This plate closes the face of a rail timer, carries its scales and keeps fingers from mains. Origin: middle of the face, x right, y up, in mm.

The opening is 14.7 wide (x -7.55 to 7.15) and 45 high. Case lips cross it at top and bottom, 1.8 to 2.9 behind the face, with inner edges at y ±20.4; behind them there is room to y ±21.3. You slide in sideways from the right.

Four dials turn in you on 3.4 stems: at (-1.3, -11.9) and (-1.3, 5.5) over 220°, at (-2, -3.2) and (-2, 14.2) over 228° in seven steps. Each has a lug, radius 2.8, 1.6 wide, whose front is 1.7 behind the face. At mid-scale the pointer is up and the lug points right. Heads are 6.3 across.

A light pipe 2.2 across, with six crush corners on a 2.6 circle, is pressed into you from behind at (4.6, 16). The cover's catch, 3 wide and 1 thick, hooks upwards under an edge at y -15.5, x 5.3. A sealing wire must tie the cover to you near (-5.6, -19): there the cover has a slot for an eye, x -6.6 to -4.6 and y -21.4 to -16.7, and in its left side a 1.6 hole for the wire at y -19, 3.2 in front of the face. -20 to +60 °C; 200,000 a year.

The dials' lugs start 1.7 mm behind the face, so the plate is 1.6 mm thick. It is moulded in flame-retardant PC-ABS, because mains potential lies behind it.

A rail along the top and another along the bottom reach behind the case's lips and overlap them by 0.65 mm, with 0.2 mm of play. The plate slides in sideways and can't be pulled off forwards.

Each dial gets a keyhole: a 3.7 mm bore with a slot to the left for the lug. The dial goes in half a turn from mid-scale, then turns until the lug lies behind solid plate. The scales are sunk 0.2 mm by the mould itself, eleven lines for a time and seven squares for a range, so nothing is printed.

An opening at the lower right takes the cover's catch. At the lower left an eye 1.2 mm thick stands 5 mm proud, with a 1.6 mm hole for the sealing wire.

CAD program (CadQuery, mm):

```python
"""Front plate."""

import cadquery as cq

WIDTH = 17.5
NOSE_H = 45
WALL = 1.2
PLAY = 0.1
ROOT_R = 0.3
LID_RIM = 1.6
SIDE = WIDTH / 2
SEAM, FLOOR = LID_RIM - SIDE, SIDE - WALL
PLATE_T, LIP_T, LIP_IN = 1.6, 1.1, 2.1
DIAL_PITCH = 8.7
DIAL_FIRST = -11.9
KNOB_X = -1.3
SELECTOR_X = -2
KNOB_SWEEP = 220
KNOB_TICKS = 11
SELECTOR_SWEEP = 228
RANGES = 7
KNOBS = [(KNOB_X, DIAL_FIRST + k * DIAL_PITCH) for k in (0, 2)]
SELECTORS = [(SELECTOR_X, DIAL_FIRST + k * DIAL_PITCH) for k in (1, 3)]
STEM_D = 3.4
LUG_R = 2.8
LUG_W = 1.6
LED_AT = (4.6, 16)
PIPE_D = 2.4
SEAL_X, SEAL_Y, SEAL_Z, SEAL_D, SEAL_L = -5.6, -19, 3.2, 1.6, 3.6
CATCH_X = 5.3
CATCH_Y = -15.5
CATCH_W = 3
CATCH_T = 1

left, right, end = PLAY - FLOOR, -SEAM - PLAY, NOSE_H / 2
plate = (
    cq.Workplane("XY")
    .box(right - left, 2 * (end - PLAY), PLATE_T, centered=(False, True, False))
    .translate((left, 0, -PLATE_T))
)

# Rails that slide behind the lips of the nose
web, foot = end - LIP_IN - 0.2, -PLATE_T - LIP_T - 0.4
rail = [(web - 1, -PLATE_T), (web, -PLATE_T), (web, foot), (web + 0.85, foot), (web + 0.85, foot - 1), (web - 1, foot - 1)]
for way in (-1, 1):
    plate = plate.union(
        cq.Workplane("YZ", origin=(left + ROOT_R, 0, 0))
        .polyline([(way * y, z) for y, z in rail])
        .close()
        .extrude(right - left - ROOT_R)
    )

# keyholes
dials = KNOBS + SELECTORS
lug = LUG_R + 0.15
stems = cq.Workplane("XY").pushPoints(dials).circle(STEM_D / 2 + 0.15).extrude(-PLATE_T)
lugs = (
    cq.Workplane("XY")
    .pushPoints([(x - lug / 2, y) for x, y in dials])
    .rect(lug, LUG_W + 0.3)
    .extrude(-PLATE_T)
)
plate = plate.cut(stems).cut(lugs)

pipe = cq.Workplane("XY").center(*LED_AT).circle(PIPE_D / 2).extrude(-PLATE_T)
catch_x, catch_h = CATCH_X - CATCH_W / 2 - 0.3, CATCH_T + 1.7
catch = (
    cq.Workplane("XY")
    .moveTo(catch_x, CATCH_Y - catch_h)
    .rect(right - catch_x, catch_h, centered=False)
    .extrude(-PLATE_T)
)
plate = plate.cut(pipe).cut(catch)

# scales
for x, y in KNOBS:
    plate = plate.cut(
        cq.Workplane("XY", origin=(x, y, 0))
        .polarArray(4.1, 90 - KNOB_SWEEP / 2, KNOB_SWEEP, KNOB_TICKS)
        .rect(1.5, 0.3)
        .extrude(-0.2)
    )
for x, y in SELECTORS:
    plate = plate.cut(
        cq.Workplane("XY", origin=(x, y, 0))
        .polarArray(3.7, 90 - SELECTOR_SWEEP / 2, SELECTOR_SWEEP, RANGES)
        .rect(0.7, 0.7)
        .extrude(-0.2)
    )

# for a sealing wire
eye_h = SEAL_Z + SEAL_L / 2
eye = (
    cq.Workplane("YZ", origin=(SEAL_X, SEAL_Y, eye_h / 2))
    .rect(SEAL_L, eye_h)
    .extrude(WALL / 2, both=True)
    .edges("|X and >Z")
    .fillet(1.5)
)
wire_hole = (
    cq.Workplane("YZ", origin=(SEAL_X, SEAL_Y, SEAL_Z))
    .circle(SEAL_D / 2)
    .extrude(WALL, both=True)
)
plate = plate.union(eye.cut(wire_hole))

result = plate
```
